Please design the winding key for a pocket metronome. The player turns it clockwise with finger and thumb, up to 0.2 N·m, and it must come off for service.

Measure from the end face of the winding arbor, outward. The arbor is 3.9 mm in diameter and tapped M2.5. A bought M2.5 × 10 mm stud joins the two; 5.5 mm of it belongs in the arbor. Clockwise turning tightens the joint, backward turning undoes it, and the stud must then leave with the key.

The key sits in a round cup in the case's wall. The cup's floor lies from 2.2 to 3.6 mm and has a 6.6 mm hole for the key to pass. Above it the cup is 20 mm wide, opening to 22 mm and more at its mouth, 7.8 mm out. Don't stand more than 9 mm out, or the key will catch in the pocket. It is handled and seen daily. Quantity: 100,000 a year.

The hand needs a wide grip in a shallow cup, so the key is a flat wing on a round hub. It is die-cast zinc, nickel plated for wear and looks.

The wing is 18 mm long, which leaves at least 1 mm to the cup all round, and turns 0.2 N·m into about 11 N at each end. It is 1.6 mm thick and 3 mm high with rounded edges, and its top ends 7.9 mm out, 0.1 mm proud of the cup's mouth.

A 5 mm stem passes the floor's hole with about 0.7 mm of clearance and seats on the arbor's end. That face takes the tightening, so the thread isn't driven to its bottom. The hub widens to 8.3 mm just above the floor and hides the hole.

The stud takes 4.5 mm of thread in the key, so the hole is tapped 5.2 mm deep after casting. Lacquer locks it there, and it comes away with the key.

The part in FreeCAD (millimetres):

```python
"""Key. z runs outward along its axis, and the arbor's end face is at z = 7.6 (KEY_SEAT_X)."""

import math

import FreeCAD as App
import Part
from FreeCAD import Vector

KEY_HUB_D, KEY_TOP_D, KEY_HUB_X, KEY_WING_X, KEY_TOP_X = 8.3, 5.4, 11.6, 12.5, 14.7
WING_L, WING_H, WING_T, WING_R = 18, 3, 1.6, 1.2
KEY_SEAT_X, KEY_STEM_D = 7.6, 5
KEY_THREAD = 2.5
KEY_PITCH = 0.45
KEY_TAP = 5.2
KEY_DRILL = 5.9


def turned(points):
    """A solid of revolution about z through (radius, z) points."""
    outline = Part.makePolygon([Vector(r, 0, z) for r, z in points + points[:1]])
    return Part.Face(outline).revolve(Vector(0, 0, 0), Vector(0, 0, 1), 360)


def drilled(d, depth):
    """A blind hole that runs up from z = 0 and ends in the drill's point."""
    return turned([(0, 0), (d / 2, 0), (d / 2, depth), (0, depth + 0.3 * d)])


key = turned([(0, KEY_SEAT_X), (KEY_STEM_D / 2, KEY_SEAT_X), (KEY_STEM_D / 2 + 0.1, KEY_HUB_X), (KEY_HUB_D / 2 - 0.05, KEY_HUB_X),
              (KEY_HUB_D / 2, KEY_WING_X), (KEY_TOP_D / 2, KEY_TOP_X), (0, KEY_TOP_X)])

# a wedge narrows along y, so it is turned to stand along z
inset = WING_H * math.tan(math.radians(2))
wing = Part.makeWedge(
    -WING_L / 2, KEY_WING_X, -WING_T / 2, -WING_T / 2 + inset, -WING_L / 2 + inset,
    WING_L / 2, KEY_WING_X + WING_H, WING_T / 2, WING_T / 2 - inset, WING_L / 2 - inset,
).rotated(Vector(0, 0, 0), Vector(1, 0, 0), 90)
ends = [e for e in wing.Edges
        if e.CenterOfMass.z > KEY_WING_X + WING_H - 0.01 and abs(e.CenterOfMass.x) > WING_L / 4]
wing = wing.makeFillet(WING_R, ends)
rim = [e for e in wing.Edges
       if e.CenterOfMass.z > KEY_WING_X + 1 and abs(e.CenterOfMass.y) > WING_T / 4]
wing = wing.makeFillet(WING_T / 3, rim)

thread = Part.makeCylinder(KEY_THREAD / 2, KEY_TAP, Vector(0, 0, KEY_SEAT_X))

result = (
    key.fuse(wing)
    .cut(drilled(KEY_THREAD - KEY_PITCH, KEY_DRILL).translated(Vector(0, 0, KEY_SEAT_X)))
    .cut(thread)
    .removeSplitter()
)
Part.show(result)
```
